- Holds a drone's plastic canopy down on the body's bottom plate. No fastener may show on the canopy's outside.
- Datum: the centre of a 4.5 mm hole in the 2 mm plate, at the plate's top face. A screw comes up from below and reaches 6 mm above that face.
- The canopy's wall is ASA, 1.7 mm thick. Its inner face stands 10.3 mm outward from the datum at the plate and leans inward by 2.5°. It is flat for 33 mm to each side. The wall's rim stands 1 mm above the plate's top face.
- Load: the canopy weighs about 0.4 kg; a 3 g landing gives about 2.4 N per lug. The screw is undone at every service.
- Outdoors, sun and spray chemicals.
- 3,000 a year.

With no fastener allowed outside, the lug is glued to the canopy's inner face and screwed from below. ASA matches the canopy, so one solvent or adhesive suits both sides and they expand alike. At 3,000 a year it is injection-moulded.

The glued pad is 24 mm wide and 20 mm high, leaning 2.5° with the wall. Its lowest 1 mm hangs below the canopy's rim. That leaves about 450 mm² of bond for a few newtons, so handling decides rather than landing. The pad thins from 3.2 mm at the foot to 1.8 mm at the top, which gives it draft.

A 10 mm boss, 9 mm high, stands over the plate's hole. Its bore is for a heat-set M4 brass insert, because a thread cut in ASA would wear with repeated service. The bore is 5.6 mm at the plate, to suit the usual M4 insert, and narrows to 5.4 mm for draft. A 5 mm bore would be 0.6 mm too tight, and the insert could split the boss. About 2.2 mm of wall stays round the insert. A 2.5 mm rib joins boss and pad.

CAD program (CadQuery, mm):

```python
"""Canopy lug."""

import math
import cadquery as cq

CANOPY_WALL = 1.7
CANOPY_DRAFT = 2.5
CANOPY_RIM = -24
RECESS_R = 186
LUG_W = 24
LUG_H = 20
LUG_T = 2.5
LUG_BOSS_D = 10
LUG_BOSS_H = 9
LUG_R = 174
PLATE_GAP = 50


def tan(a):
    return math.tan(math.radians(a))


face = RECESS_R - CANOPY_WALL - LUG_R + (CANOPY_RIM + PLATE_GAP / 2) * tan(CANOPY_DRAFT)
top = face - LUG_H * tan(CANOPY_DRAFT)

plate = (
    cq.Workplane("XY")
    .moveTo(face - (LUG_T + 0.7) / 2, 0)
    .rect(LUG_T + 0.7, LUG_W)
    .workplane(offset=LUG_H)
    .moveTo(top - (LUG_T - 0.7) / 2, 0)
    .rect(LUG_T - 0.7, LUG_W - 1)
    .loft(ruled=True, combine=False)
)

# round boss and its rib to the plate, in one outline
neck = math.sqrt((LUG_BOSS_D / 2) ** 2 - (LUG_T / 2) ** 2)
boss = (
    cq.Workplane("XY")
    .moveTo(neck, -LUG_T / 2)
    .lineTo(face - 1, -LUG_T / 2)
    .lineTo(face - 1, LUG_T / 2)
    .lineTo(neck, LUG_T / 2)
    .threePointArc((-LUG_BOSS_D / 2, 0), (neck, -LUG_T / 2))
    .close()
    .extrude(LUG_BOSS_H, taper=1)
)

seat = cq.Workplane(obj=cq.Solid.makeCone(2.8, 2.715, LUG_BOSS_H))  # seat of an M4 heat-set insert, 5.6 mm at the plate

result = plate.union(boss).cut(seat)
```
